The roof of a control cabinet is a 1.5 mm sheet, 840 mm long and 300 deep, and it gives when someone leans on it. It needs stiffening from inside.

Datum: the roof's underside, at the middle of its length.

- The stiffener goes 245 to 265 mm behind the front wall, close to the open door side.
- The roof's edge is folded down by 24 mm there. Fully equipped panels are slid in below the fold, so nothing may hang lower than 22 mm under the roof.
- Both ends of the cabinet must stay free for 100 mm, for a fan and fittings.
- Load: 100 N from a hand, anywhere along the middle.
- The roof may be drilled. Access from inside is poor once the panel is in.
- Dry, indoors. Quantity: 150 a year.

An angle is stiff enough at so little height, and takes only one bend; a channel would be stiffer, but isn't needed. It is laser cut and bent from 3 mm galvanised sheet, which needs no paint. Both legs measure 20 mm, so the upright one stays hidden behind the roof's fold and clear of the panels.

At 620 long it leaves 110 mm free at each end of the cabinet. Taken alone over the full 840 mm, the angle would carry 100 N at about 75 MPa, and the roof helps.

Since nobody can hold nuts inside, the angle itself is tapped: four M4 threads, 190 mm apart, with screws from above. The 3 mm of thickness give about four turns of thread, which 1.5 mm sheet wouldn't. The inner bend radius equals the thickness.

CAD program (OpenSCAD, mm):

```openscad
// Roof brace.

$fn = 96;

EDGE_BREAK = 0.25;  // brushed onto the flat blank, which is too large for the tumbler
BRACE_L = 620;
BRACE_LEG = 20;
BRACE_T = 3;
BRACE_PITCH = 190;
SCREW_D = 4;
bend_r = BRACE_T;  // inner radius of the bend
eps = 0.5;

// Evenly spaced stations about the middle of a length.
function row(length, pitch, margin = 7) =
    let (count = floor((length - 2 * margin) / pitch) + 1)
    [for (k = [0 : count - 1]) (k - (count - 1) / 2) * pitch];

// The sheet cut along its length, at its distance from the bend axis.
module sheet(t, length, edge) {
    translate([bend_r + t / 2, 0])
        hull() {
            square([t - 2 * edge, length], center = true);
            square([t, length - 2 * edge], center = true);
        }
}

// A flat leg, running along -y from the bend, its tip edges broken.
module leg(size, t, length, edge) {
    flat = size - bend_r - t;
    rotate([90, 0, 0])
        hull() {
            linear_extrude(flat - edge)
                sheet(t, length, edge);
            linear_extrude(flat)
                translate([bend_r + t / 2, 0])
                    square([t - 2 * edge, length], center = true);
        }
}

// Bent sheet across the x axis, the outer corner of the bend at the origin.
module folded(size, t, length, edge) {
    rotate([90, 0, 90])
        translate([bend_r + t, -bend_r - t, 0]) {
            rotate([0, 0, 90]) {
                rotate_extrude(angle = 90)
                    sheet(t, length, edge);
                leg(size, t, length, edge);
            }
            mirror([1, 0, 0])
                leg(size, t, length, edge);
        }
}

difference() {
    folded(BRACE_LEG, BRACE_T, BRACE_L, EDGE_BREAK);

    // Tapped holes, through the wall
    for (x = row(BRACE_L, BRACE_PITCH))
        translate([x, BRACE_LEG - 7, -BRACE_T - eps])
            cylinder(d = SCREW_D, h = BRACE_T + 2 * eps);
}
```
